In a chocolate tank a slow stirrer has two upright blades that carry soft scrapers along the wall.

Heights are from the drain, radii from the tank's axis.

- Three arms hold each blade. They end at radius 490 mm and are flats pitched at 45°, 60 mm wide at the tip (the lowest 100 mm). Arm heights are 115, 395 and 955 mm for one blade, 115, 675 and 955 mm for the other; both blades should be the same piece.
- The wall is at radius 574 mm and straight from 84 mm up. Chocolate stands to 1,012 mm; fixed beams begin at 1,041 mm.
- The scraper lies on a flat, radial face. It has four 9 mm holes for M8 bolts, 280 mm apart, at radius 525 mm, the lowest 135 mm up.
- Worst load: a stall puts 1,740 N at the wall, along one blade.
- Warm chocolate, food contact.
- 240 a year.

An equal angle gives both faces this job needs: one leg lies across the arm ends for welding, the other points at the wall and carries the scraper. It is 304 stainless, 60 × 6 mm, sawn and drilled.

The stall load is 1.9 N per mm of blade. Over the longest gap between arms, 560 mm, it bends the angle to about 14 MPa. The radial leg works harder: 1.9 N/mm acting 78 mm from its root gives about 25 MPa in 6 mm of steel. Twist works the angle hardest: the same load acts 81 mm from the angle's corner, and half of the 560 mm gap brings 43 N m to an arm, about 31 MPa in shear. All three are low for 304.

The 930 mm length runs from 90 to 1,020 mm, so it clears the curve at the bottom and reaches past the full level. Four 9 mm holes match the scraper, 35 mm from the angle's heel. With nothing else cut in it, the same piece fits either set of arm heights.

CAD program (CadQuery, mm):

```python
"""Wall blade.

The origin is the lower end of the angle's heel, 90 mm above the drain
and at radius 490 mm; x points at the wall and z up.
"""

import cadquery as cq

BLADE_W = 60
BLADE_T = 6
BLADE_L = 930
BLADE_SCREW_X = 35
BLADE_PITCH = 280
BLADE_SCREWS = [BLADE_L / 2 + k * BLADE_PITCH for k in (-1.5, -0.5, 0.5, 1.5)]


def angle_bar(w, t, length):
    return (
        cq.Workplane("XY")
        .polyline([(0, 0), (w, 0), (w, t), (t, t), (t, w), (0, w)])
        .close()
        .extrude(length)
    )


def blade_screws():
    return [(BLADE_SCREW_X, z) for z in BLADE_SCREWS]


blade = (
    angle_bar(BLADE_W, BLADE_T, BLADE_L)
    .copyWorkplane(cq.Workplane("XZ"))
    .pushPoints(blade_screws())
    .hole(2 * 4.5, 2 * BLADE_T)
)

result = blade
```
